- The running track for a small spring-loaded piston that stores oil in a knee damper.
- Datum: a step inside the aluminium cylinder, z = 0; measure down toward the open end.
- Cylinder bore: 23.5 mm from the step to 22 mm below it, then 24 mm and the cap's thread. Oil enters just above the step and must not be blocked.
- Piston: 21.92 mm, with one O-ring of 1.5 mm cord that stands out to about 22.5 mm before fitting. The ring's centre travels from 2.5 to 15.5 mm below the step. The piston goes in from the open end after the liner.
- A screwed cap comes up to 26 mm below the step.
- Oil at 6 to 11 bar above the piston; outside air, which can be damp, below it.
- Each damper has one: 1,500 a year.

An O-ring that moves at every step needs a smoother and harder track than a bored aluminium wall. Damp air reaches the lower side, so the liner is stainless 303, turned and then ground in the bore.

The neighbours leave little wall: 23.54 mm outside, for a light press in the 23.5 mm bore, and 22 mm inside, which makes 0.77 mm. At 11 bar that is ample. Retaining compound seals the outside.

It is 25 mm long. It starts at the step, so the oil's way in stays open, covers the ring's whole travel, and ends 1 mm short of the cap. Its last 3 mm stand free in the wider bore, below the ring's travel. At the lower end the bore opens to 22.8 mm over 1.2 mm, wider than the free O-ring, so the ring enters without being cut. The upper end tapers outside to start the press.

The model, in CadQuery:

```python
"""Store liner. The ground track of the store piston's ring.
Here z points up, away from the open end: the cylinder's step is at z = 49, and the liner's lower end at z = 24."""

import cadquery as cq

STORE_D = 22
STORE_LINER_D = 23.5
STORE_LINER_Z = (24, 49)


def store_liner_blank():
    r, out, (low, high) = STORE_D / 2, STORE_LINER_D / 2 + 0.02, STORE_LINER_Z
    return cq.Workplane("XZ").polyline(
        [(r + 0.4, low), (out, low), (out, high - 0.8), (out - 0.2, high), (r, high), (r, low + 1.2)]
    ).close()


liner = store_liner_blank().revolve(360, (0, 0, 0), (0, 1, 0))

result = liner
```
